For the axle of a mower's caster wheel, used wet and muddy and never greased: it passes through two plastic fork cheeks, 34.8 mm over their outer faces with 6.15 mm eyes, and a wheel hub 26 mm long with a 6.2 mm bore between them. A retaining clip to DIN 6799, size 5 and 0.7 mm thick, goes on outside one cheek, and the axle must not slip out at the other. The wheel carries up to 50 N, and a new wheel should go on without special tools. 300,000 a year.

At 300,000 a year a headed pin beats a turned one: the wire is cut, one blow forms the head, and the clip's groove is rolled in without chips. Stainless 304 heads well and doesn't rust in wet grass.

The shank is 6 mm to suit eyes and bore. Taken as a beam between the cheeks' middles, 50 N x 31 mm / 4 bends it with 390 N mm, or 18 MPa, so strength isn't the question.

The head is 10 mm across and 2 mm thick. It covers the eye with a broad face, and needs less than one diameter of wire, which is why a single blow is enough.

The groove is 5 mm in diameter and starts 35.2 mm from the head. That leaves the fork about 0.4 mm of end play, so the clip never squeezes the cheeks onto the wheel. Two millimetres of shank beyond the groove back the clip, and the tip is chamfered to find the far eye.

CAD program (build123d, mm):

```python
"""Caster pin."""

from build123d import *

PIN_D, PIN_L, PIN_HEAD_D, PIN_HEAD_H, PIN_GROOVE_D, PIN_GROOVE_W, FORK_CHEEK = 6, 38, 10, 2, 5, 0.75, 17.4
PIN_GROOVE_AT = 2 * FORK_CHEEK + 0.4

r, groove = PIN_D / 2, PIN_GROOVE_AT
with BuildPart() as pin:
    with BuildSketch(Plane.XZ):
        Polygon((0, -PIN_HEAD_H), (PIN_HEAD_D / 2, -PIN_HEAD_H), (PIN_HEAD_D / 2, 0), (r, 0), (r, groove), (PIN_GROOVE_D / 2, groove), (PIN_GROOVE_D / 2, groove + PIN_GROOVE_W),
                (r, groove + PIN_GROOVE_W), (r, PIN_L - 0.5), (r - 0.5, PIN_L), (0, PIN_L), align=None)
    revolve(axis=Axis.Z)

result = pin.part
```
